- Keeps a keyed hub on the end of a 20 mm shaft. One part serves two drive wheels and two brush hubs of a floor scrubber: 800 a year.
- The shaft ends 0.5 mm inside the hub's face and has an M8 thread on its axis.
- Screw: ISO 10642 M8 × 20, head 17.9 mm across, 90°. It clamps with about 5 kN.
- The aluminium hub's face has a 20 mm bore. It lies in a recess: 30 mm wide and 4 mm deep on the wheel, where the cap may stand out; 32 mm wide and 8 mm deep on the brush, where it may not.
- Constant wetting with dirty water and detergent.

The cap has to press on the hub and never on the shaft, and the 0.5 mm step sees to that as long as its inner face is flat. The narrower recess limits the diameter: 28 mm leaves 1 mm all round. Between its chamfered edge and the 20 mm bore lie some 260 mm² without the keyway, so 5 kN presses on the aluminium with 19 MPa.

The screw's head sets the thickness. A 90° countersink, 18 mm wide, goes 4.5 mm deep to a 9 mm hole, and 1.5 mm of straight bore remains below it. At 6 mm in all, the head lies flush, and the cap stays 2 mm inside the brush hub's recess.

It is a plain round part, turned from bar complete with its countersink. Stainless 303 cuts freely and needs no plating in the wet.

The part in CadQuery (millimetres):

```python
"""End cap."""

import cadquery as cq

CAP_D = 28
CAP_T = 5

result = (
    cq.Workplane("XY")
    .circle(CAP_D / 2)
    .extrude(CAP_T + 1)
    .faces("<Z").edges().chamfer(0.3)
    .faces(">Z").edges().chamfer(0.8)
    .faces(">Z").workplane(origin=(0, 0, 0))
    .cskHole(9, 18, 90)
)
```
